This piece joins a robot arm's shoulder drive to its upper arm. Datum: on the drive's axis, 27 mm behind its front face; y along the axis, x toward the arm.
- Drive: 57 mm diameter, front face at y = -27, rear at 29.5. The front has a 41.95 mm pilot, 1.5 high, and six M3 threads on a 50 mm circle, the first 30° from x. Inside the pilot turns the 35 mm output hub, which reaches out to the fork cheek at y = -30.5.
- Arm: two side plates with inner faces at y = ±19, starting at x = 42, with M3 holes at x = 46.5 and 55.5, z = ±16.5.
- Fork cheeks turn past at y = -30.5 and 30; stay within z = ±30.
- A cover closes the side at y = 27.7, with M2 screws at x = 38.8, z = ±25.8.
- A lead with a 21 x 5 mm plug passes from the drive's rear into the arm.
- The parked forearm's pad lands on the face z = -29, at x 28 to 40, y ±20.
- Peak torque 27 N m about y. Keep it light.
- 200 a year.

The drive hangs by its front face, and everything behind that face has to stay open for plugs and lead. That makes the saddle a shell: a 3 mm ring on the drive's face, 3 mm walls above and below, and a 4 mm end wall toward the arm. It is milled from 6061-T6 from four sides. The inner corners have 6.5 mm radius, so a 12 mm cutter can reach down the 54.7 mm depth from the open side.

Two tongues, 6.6 mm thick, reach 17 mm into the arm. Around an M3 thread that leaves 1.8 mm on each side. The eight screws sit 17.1 mm from the middle of their pattern, so 27 N m puts 27,000 / (8 x 17.1) = 197 N across each. Between the tongues a way 26.4 mm high passes the 21 mm plug. A 20 mm notch forks each tongue to save weight; the 9 mm prongs still hold the 6.8 mm deep holes. The wall at z = -29 also has a window.

The model, in CadQuery:

```python
"""Shoulder saddle."""

import cadquery as cq

CLEAR = {3: 3.4}  # clearance holes
PITCH = {2: 0.4, 3: 0.5}
LARGE_LENGTH = 56.5  # 40 : 1, crossed roller bearing 25 x 41 x 8
MODULE_D = 57
PILOT_D = 42
FIX_PCD = 50
RING_T = 3
GAP = 0.2
BARREL_R = 29
FRONT_Y = -27  # front face of a module that lies across its link
LINK_W = 44
WEB_T = 3
TONGUE_L, TONGUE_Z, TONGUE_T, TONGUE_SCREWS = 17, 16.5, 6.6, (4.5, 13.5)
TONGUE_NOTCH = (14, 20)
TONGUE_IN, TONGUE_OUT, SIDE_Y = TONGUE_Z - TONGUE_T / 2, TONGUE_Z + TONGUE_T / 2, LINK_W / 2 - WEB_T
SHOULDER_SADDLE = (42, SIDE_Y, (13, 34, 24), -1)  # length, tongue, window, side
SADDLE_TIP, SADDLE_WALL, SADDLE_END, SADDLE_FILLET, LID_T, LID_SCREW = 8, 3, 4, 6.5, 1.8, 3.2
WINDOW_R, WINDOW_DEEP = 3.3, 5.5


def across(y):
    """The plane of a link's side view (x, z) at y; it looks to the right."""
    return cq.Workplane("XZ", origin=(0, y, 0))


def under(y):
    """The same from the plane's other side."""
    return cq.Workplane(cq.Plane(origin=(0, y, 0), xDir=(1, 0, 0), normal=(0, 1, 0)))


def tapped(body, plane, points, d, depth):
    """A blind thread, with its core hole two pitches deeper."""
    return (
        body.copyWorkplane(plane)
        .pushPoints(points)
        .cboreHole(d - PITCH[d], d, depth, depth + 2 * PITCH[d])
    )


def block(x, y, z):
    return cq.Workplane("XY").box(*(abs(b - a) for a, b in (x, y, z))).translate((sum(x) / 2, sum(y) / 2, sum(z) / 2))


end, tongue, window, side = SHOULDER_SADDLE
front, back = FRONT_Y, FRONT_Y + LARGE_LENGTH - LID_T
lid_screws = [(end - LID_SCREW, z) for z in (LID_SCREW - BARREL_R, BARREL_R - LID_SCREW)]
tongue_screws = [(end + x, z) for x in TONGUE_SCREWS for z in (-TONGUE_Z, TONGUE_Z)]

ring = (
    across(front)
    .moveTo(0, -BARREL_R)
    .lineTo(end - 1, -BARREL_R)
    .lineTo(end, 1 - BARREL_R)
    .lineTo(end, BARREL_R - 1)
    .lineTo(end - 1, BARREL_R)
    .lineTo(0, BARREL_R)
    .threePointArc((-BARREL_R, 0), (0, -BARREL_R))
    .close()
    .extrude(RING_T)
)

# the saddle behind its module
pocket = (
    block((-end, end - SADDLE_END), (front, back), (SADDLE_WALL - BARREL_R, BARREL_R - SADDLE_WALL))
    .edges("|Y")
    .fillet(SADDLE_FILLET)
)
saddle = (
    block((SADDLE_TIP, end), (front, back), (-BARREL_R, BARREL_R))
    .edges("|Y and >X")
    .chamfer(1)
    .cut(across(back).circle(MODULE_D / 2 + GAP).extrude(back - front))
    .cut(pocket)
)
part = ring.union(saddle)

part = part.union(block((end, end + TONGUE_L), (-tongue, tongue), (-TONGUE_OUT, TONGUE_OUT)))
part = part.cut(block((BARREL_R, end + TONGUE_L), (-tongue, back), (-TONGUE_IN, TONGUE_IN)))  # cable way

part = part.cut(
    block(
        window[:2],
        (-window[2] / 2, window[2] / 2),
        (side * BARREL_R, side * (BARREL_R - WINDOW_DEEP)),
    )
    .edges("|Z")
    .fillet(WINDOW_R)
)

# the wide tongues are forked
part = part.cut(
    block(
        (end + TONGUE_L - TONGUE_NOTCH[0], end + 2 * TONGUE_L),
        (-TONGUE_NOTCH[1] / 2, TONGUE_NOTCH[1] / 2),
        (-TONGUE_OUT, TONGUE_OUT),
    )
    .edges("|Z")
    .fillet(WINDOW_R)
)

# what the ring needs to carry a module: holes for ISO 10642 screws, and the pilot bore
part = (
    part.copyWorkplane(across(front - RING_T))
    .polarArray(FIX_PCD / 2, 30, 360, 6)
    .cskHole(CLEAR[3], 2 * 1.12 * 3, 90, RING_T)
)
part = part.cut(across(front).circle(PILOT_D / 2).extrude(RING_T))

part = tapped(part, across(-tongue), tongue_screws, 3, 5.8)
part = tapped(part, under(tongue), tongue_screws, 3, 5.8)
part = tapped(part, under(back), lid_screws, 2, 5)

result = part
```
